- Sloping upper wall at each end of a rover's body, from the ridge halfway up to the roof.
- Datum: middle of the ridge line, on the outer face; u across, v up the slope, mm. The face rises at 51.3° from level.
- Outer shape: half-width 72.7 at the ridge, 45.4 at v = 96, where it meets the roof's top face. The side walls lean in by 20°, and the wall ends flush with them. The roof is 2.5 thick and lies on top. Below the ridge the body's outer face falls back at the same 51.3°; the wall there ends 0.55 behind this one's inner face, and a foam strip fills the gap.
- M2.5 threads behind it: side walls at (±64.5, 15.5), (±43.7, 89.5); ridge joint at (±8, 11.3); roof joint at (±31.6, 83).
- A thin closing sheet may lie behind it, held at (±49, 21.5) and by the roof joint's screws.
- Load: handling only. Low mass matters. Dust must stay out.
- Ten a year, for both ends.

This wall stiffens the end of the body but carries little, so most of it can be open. I mill it from 6061 to 2.5 mm and leave a border round one large window. The window saves 5,660 mm² × 2.5 mm, or 38 g, and the closing sheet behind it keeps the dust out for less.

The border is about 12 to 13 mm wide beside the window, enough for the screws into the side walls. At the top the window's outline steps round the screws of the roof joint, and its lower corners are cut off to clear those of the closing sheet. All its corners are rounded to 2.2 mm, so a small end mill can cut them.

All outer edges are bevelled: the sides to the walls' lean, the foot to the face below the ridge, and the top to lie flat under the roof. The top ends at v = 92.8 on the outer face, 2.5 mm below the roof's surface. Ten holes of 2.9 mm leave the M2.5 screws some play for lining up the seams.

CAD program (CadQuery, mm):

```python
"""Upper frame."""

from math import hypot, radians, tan
import cadquery as cq

BELLY_X, END_Y, RIDGE_Y, RIDGE_Z, ROOF_Z, LEAN = 100, 158, 218, 75, 150, 20
SKIN = 2.5
SLOPE = hypot(RIDGE_Y - END_Y, RIDGE_Z)
SLOPE_Y, SLOPE_Z = (RIDGE_Y - END_Y) / SLOPE, RIDGE_Z / SLOPE
UPPER = cq.Plane((0, -RIDGE_Y, RIDGE_Z), (1, 0, 0), (0, -SLOPE_Z, SLOPE_Y))
CLEAR = {2: 2.4, 2.5: 2.9, 3: 3.4, 4: 4.5, 5: 5.5}  # ISO 273 medium holes


def pairs(*points):
    """Each point and its twin across x = 0."""
    return [(side * x, *rest) for x, *rest in points for side in ((1, -1) if x else (1,))]


def symmetric(*points):
    """A closed outline from its half at x > 0."""
    return [*points, *((-x, *rest) for x, *rest in points[::-1])]


UPPER_WINDOW = symmetric((39.5, 18.5), (50, 31.5), (38.5, 77.5), (29.5, 77.5), (17.5, 86.5))
UPPER_EDGE_SCREWS, UPPER_PANEL_SCREWS, BROW_SCREWS = pairs((43.7, 89.5), (64.5, 15.5)), pairs((49, 21.5)), pairs((31.6, 83))
RIDGE_SCREW_X = 8
RIDGE_SCREW_UP = 11.3


def half_width(z):
    return BELLY_X - z * tan(radians(LEAN))


def hull(top):
    """The body's outer shape as one solid, up to the height top; this wall is cut from it."""
    front = (
        cq.Workplane("XZ")
        .polyline(symmetric((BELLY_X, 0), (half_width(top), top)))
        .close()
        .extrude(RIDGE_Y, both=True)
    )
    return (
        cq.Workplane("YZ")
        .polyline(symmetric((END_Y, 0), (RIDGE_Y, RIDGE_Z), (END_Y, ROOF_Z)))
        .close()
        .extrude(BELLY_X, both=True)
        .intersect(front)
    )


def make_upper_frame():
    # The wall lies under the roof's skin, with its outer face on XY
    body = hull(ROOF_Z - SKIN).val().moved(cq.Location(UPPER).inverse)
    outline = cq.Sketch().polygon([*UPPER_WINDOW, UPPER_WINDOW[0]]).vertices().fillet(2.2)
    window = cq.Workplane("XY").placeSketch(outline).extrude(-SKIN)
    screws = [*UPPER_EDGE_SCREWS, *UPPER_PANEL_SCREWS, *BROW_SCREWS, *pairs((RIDGE_SCREW_X, RIDGE_SCREW_UP))]
    return (
        cq.Workplane(obj=body)
        .intersect(cq.Workplane("XY").box(2 * BELLY_X, 2 * RIDGE_Y, 2 * SKIN))
        .cut(window)
        .pushPoints(screws)
        .hole(CLEAR[2.5])
    )


result = make_upper_frame()
```
